600 a year, four per aircraft: the piece that closes a two-blade propeller hub from above.

Datum is the rotor's axis on the hub's upper face. The hub is held by two M3 screws at x ±6, which pass through this piece as well. Each blade swings on a shoulder screw at x ±21.5 with a 5 mm shoulder. That shoulder stands in a 5.02 mm seat in the hub, passes the blade's 16 mm eye, and needs its second support here, so that its thread carries no bending.

At 3,500 rpm a blade pulls outward with about 630 N, and about 330 N of it arrives at this piece. The two blades pull in opposite directions. A spring washer of 10 mm diameter under it presses up with about 25 N. Any unit must fit any hub, so agree a close position tolerance for the two supports. The hub is 18 mm wide. Outdoor dust and damp.

The two pulls are equal and opposite, so the cap works as a flat tie between the blade screws. I cut it by laser from 2 mm 7075-T6, then tumble and anodise it.

At a shoulder, 330 N over 5 x 2 mm is 33 MPa of bearing. Beside the hole 13 x 2 mm of metal remains, at 13 MPa. Both are low for this alloy.

The laser does not hold the fit, so it cuts the shoulder holes undersize, and they are bored on a mill before anodising, both in one clamping, within a position zone of 0.02 mm. I bore them to 5.03 mm, because a film of 10 µm narrows them by about 0.01 mm, to the 5.02 mm that the fit needs. The hub's seats need the same zone: the hole spacings then differ by 0.04 mm at most, which is just what the play of the two shoulders makes up, and any cap goes on any hub. With zones of 0.05 mm they could differ by 0.1 mm, and some caps would not go on. The M3 holes are 3.4 mm and stay loose, so that they do not fight the shoulders. The outline is a slot shape, 61 x 18 mm, which follows the hub's width and covers the blade eyes.

CAD program (OpenSCAD, mm):

```openscad
// Hub cap.

$fn = 96;

PIVOT_R = 21.5;
HUB_W = 18;
CAP_T = 2;
SHOULDER_SEAT_D = 5.02;
HUB_SCREWS = [[-6, 0], [6, 0]];
HUB_SCREW_R = 1.7;

module hub_outline() {
    hull()
        for (x = [-PIVOT_R, PIVOT_R])
            translate([x, 0])
                circle(d = HUB_W);
}

linear_extrude(CAP_T)
    difference() {
        hub_outline();
        for (p = HUB_SCREWS)
            translate(p)
                circle(HUB_SCREW_R);
        for (x = [-PIVOT_R, PIVOT_R])
            translate([x, 0])
                circle(d = SHOULDER_SEAT_D);
    }
```
